Our cabinet's doors should stop at 100° instead of swinging round against the side wall. Please design the link that stops them.

Datum: the right door's pivot, door closed. A pin on the door sits 150 toward the cabinet's middle and 1 behind the pivot. A fixed pin on the sill sits 180 toward the middle and 20.5 behind. Both are 8 mm across, with 2.4 mm of free length between a 14 mm collar below and a 15 mm washer above. The left door mirrors this, and I'd like a single part number.

Somebody leaning on the open door's edge, 401 from the pivot, with 100 N is the worst load. It must also let the door close fully. 240 a year.

The pins are 35.8 mm apart with the door closed and 265.3 at 100°. A flat link with an eye at one end and a long slot covers both: the eye turns on the door's pin, and the slot's far end meets the sill's pin. At the closed end the slot runs on for 6 mm, so the magnets and not the link decide where the door rests.

At 100° the link pulls 98 mm from the pivot, so 100 x 401 / 98 makes about 410 N. Beside the slot two strips of 3.8 x 2 carry that at 27 MPa.

It is laser-cut from 2 mm galvanised sheet, 283 x 16, which leaves 0.4 play under the washers. Eye and slot are 8.4 wide. Being flat and symmetrical, it turns over for the left door. Paint would rub off on the pins, and the zinc does without.

The part in build123d (millimetres):

```python
"""Door stay."""

from functools import cache
from build123d import *

CAB_W = 900
STILE = 35
HALF = CAB_W / 2
OPENING = HALF - STILE
DOOR_GAP = 2
PIVOT_IN, PIVOT_Y = 10, 9.5
PIVOT_X = OPENING - DOOR_GAP - PIVOT_IN
DOOR_OPEN, STAY_ON_DOOR, STAY_ON_SILL = 100, (-150, 10.5), (223, 30)
STAY_T = 2
STAY_PIN = 8
STAY_EYE = 8.4


def across(axis, level):
    """The sketch plane across an axis, at that coordinate."""
    return {"X": Plane.YZ.offset(level), "Y": Plane.XZ.offset(-level), "Z": Plane.XY.offset(level)}[axis]


def way(word):
    return tuple((1 if word[0] == "+" else -1) * (word[1] == a) for a in "XYZ")


def pull(axis, sketch, span, mode=Mode.ADD):
    extrude(across(axis, min(span)) * sketch, amount=abs(span[1] - span[0]), dir=way("+" + axis), mode=mode)


def pad(axis, centres, w, h, radius, span, mode=Mode.ADD):
    """Rectangles with round corners; slots where the radius is half the width."""
    with BuildSketch() as sketch:
        with Locations(*centres):
            if radius >= min(w, h) / 2:
                SlotOverall(max(w, h), min(w, h), rotation=0 if w > h else 90)
            elif radius:
                RectangleRounded(w, h, radius)
            else:
                Rectangle(w, h)
    pull(axis, sketch.sketch, span, mode)


def window(axis, centres, w, h, radius, span):
    pad(axis, centres, w, h, radius, span, Mode.SUBTRACT)


def boss(axis, centres, d, span, mode=Mode.ADD):
    with BuildSketch() as sketch:
        with Locations(*centres):
            Circle(d / 2)
    pull(axis, sketch.sketch, span, mode)


def holes(axis, centres, d, span):
    boss(axis, centres, d, span, Mode.SUBTRACT)


O = [(0, 0)]


def stay_line(swing):
    """From the right door's stay stud to the sill's, with the door open so far."""
    stud = Vector(STAY_ON_DOOR[0], STAY_ON_DOOR[1] - PIVOT_Y).rotate(Axis.Z, swing)
    return Vector(*STAY_ON_SILL) - Vector(PIVOT_X, PIVOT_Y) - stud


@cache
def make_door_stay():
    """Hinged on the door; the end of its slot meets the pin on the sill and stops the door. Origin: the eye's centre, on the underside, not the door's pivot; the slot runs along +X."""
    near, far, sheet = stay_line(0).length - 6, stay_line(DOOR_OPEN).length - (STAY_EYE - STAY_PIN) / 2, (0, STAY_T)
    with BuildPart() as p:
        pad("Z", [(far / 2 + 1, 0)], far + 18, 16, 8, sheet)
        holes("Z", O, STAY_EYE, sheet)
        window("Z", [((near + far) / 2, 0)], far - near + STAY_EYE, STAY_EYE, STAY_EYE / 2, sheet)
    return p.part


result = make_door_stay()
```
